This shaft carries a 13 inch propeller on a direct-drive motor. Heights are from the motor's mounting face. Two ball bearings of 6 mm bore, with 0.2 mm corner radii, have their inner rings at 4 to 9 and 20 to 25 mm, with a spacer between. An M3 x 6 screw with a 0.8 mm washer comes from below and must clamp this stack. The aluminium rotor bell, with a 7 H7 bore in a 23 mm hub, rests at 28 mm and is 4.5 mm thick. The propeller fills 32.5 to 45 mm, and an M6 lock nut 9.1 mm high follows, whose nylon drags with up to 3 N m. Thrust is 48 N upward, and blades do strike branches. 1,200 a year.

The bell must not slip while the nut is run on. A 7 mm seat with an x6 fit is at least 0.019 mm tight, about 108 MPa over 3.2 mm of length, and holds about 3.2 N m at a friction of 0.12.

Below it a collar of 9.6 mm fills the 3 mm between bell and upper bearing, and narrows to 8.4 mm to bear on the inner ring only. The 5.992 mm journal slides through both bearings. It ends at 4.3 mm, 0.3 mm short of the washer, so the screw clamps the rings and not the shaft.

An undercut of 5.6 mm with a 0.4 mm radius clears the bearing's corner and the grinding wheel. It is also the weak section: at 850 MPa yield it stands about 1 kN of side force at the blades. Hence stainless 420, turned, hardened, then ground between centres. For these the M3 hole opens in a 60 degree countersink 4 mm wide, as a plain mouth would give the centre only the thread's edge to bear on. It takes 0.9 mm of the thread and leaves the screw 4 mm. The top has a 60 degree centre 2.4 mm wide with a 1 mm pilot: in a 90 degree cone with no pilot, the grinder's centre would bear on its tip. The M6 thread runs down from 56.5 mm for 14 mm.

CAD program (CadQuery, mm):

```python
"""Motor shaft. M6 for the propeller nut above, M3 for the retaining screw below."""

import cadquery as cq

MOTOR_HIGH = 32.5
BEARING_BORE = 6
BEARING_W = 5
BEARING_Z = (4, 20)
SHAFT_TOP = 56.5
CENTRE_D, PILOT_D, PILOT_DEPTH = 2.4, 1, 2.5    # the shaft is ground between 60 degree centres; the pilot clears the tip of the upper one
FOOT_CENTRE_D = 4                               # countersink at the mouth of the M3 hole, for the lower one
CONE_60 = 3 ** 0.5 / 2                          # depth of a 60 degree cone for each mm of its diameter
SHAFT_PRESS_D, SHAFT_PRESS, SHOULDER_D, COLLAR_D, COLLAR_T = 7, 0.043, 8.4, 9.6, 3      # H7/x6 in the bell, which holds the shaft against the lock nut's drag
SHAFT_TAP, SHAFT_DRILL = 7, 9
JOURNAL_D, CLAMP_GAP = BEARING_BORE - 0.008, 0.3        # g6: the shaft slides in, and ends short of the washer, so that its screw clamps the inner rings
UNDERCUT_R, UNDERCUT_D, UNDERCUT_LENGTH = 0.4, 5.6, 2   # DIN 509 E 0.4 x 0.2 at the shoulder, clear of the bearing's R0.2 corner
TOWER_TOP = BEARING_Z[1] + BEARING_W
HUB_Z = TOWER_TOP + COLLAR_T
SHAFT_FOOT = BEARING_Z[0] + CLAMP_GAP


def turned(profile):
    """The solid of revolution about z of a list of (diameter, z)."""
    return (
        cq.Workplane("XZ")
        .polyline([(d / 2, z) for d, z in profile])
        .close()
        .revolve(360, (0, 0, 0), (0, 1, 0))
    )


UNDERCUT = [(JOURNAL_D, TOWER_TOP - UNDERCUT_LENGTH), (UNDERCUT_D, TOWER_TOP - UNDERCUT_LENGTH + 0.75), (UNDERCUT_D, TOWER_TOP)]
SHAFT_JOURNAL = [(5.4, SHAFT_FOOT), (JOURNAL_D, SHAFT_FOOT + 0.3)]
SHAFT_HEAD = [(SHOULDER_D, TOWER_TOP), (COLLAR_D, TOWER_TOP + 0.6), (COLLAR_D, HUB_Z), (SHAFT_PRESS_D + SHAFT_PRESS, HUB_Z), (SHAFT_PRESS_D + SHAFT_PRESS, MOTOR_HIGH - 1),
              (6, MOTOR_HIGH - 0.2), (6, SHAFT_TOP - 0.7), (4.6, SHAFT_TOP)]

bore = [(CENTRE_D, SHAFT_TOP), (PILOT_D, SHAFT_TOP - CONE_60 * (CENTRE_D - PILOT_D)), (PILOT_D, SHAFT_TOP - PILOT_DEPTH), (0, SHAFT_TOP - PILOT_DEPTH - 0.3),
        (0, SHAFT_FOOT + SHAFT_DRILL + 0.75), (2.5, SHAFT_FOOT + SHAFT_DRILL), (2.5, SHAFT_FOOT + SHAFT_TAP), (3, SHAFT_FOOT + SHAFT_TAP),
        (3, SHAFT_FOOT + CONE_60 * (FOOT_CENTRE_D - 3)), (FOOT_CENTRE_D, SHAFT_FOOT)]

# the undercut's corner at the shoulder
corner = cq.selectors.BoxSelector(
    (-UNDERCUT_D / 2 - 0.1, -UNDERCUT_D / 2 - 0.1, TOWER_TOP - 0.1),
    (UNDERCUT_D / 2 + 0.1, UNDERCUT_D / 2 + 0.1, TOWER_TOP + 0.1),
    boundingbox=True,
)

result = turned(SHAFT_JOURNAL + UNDERCUT + SHAFT_HEAD + bore).edges(corner).fillet(UNDERCUT_R)
```
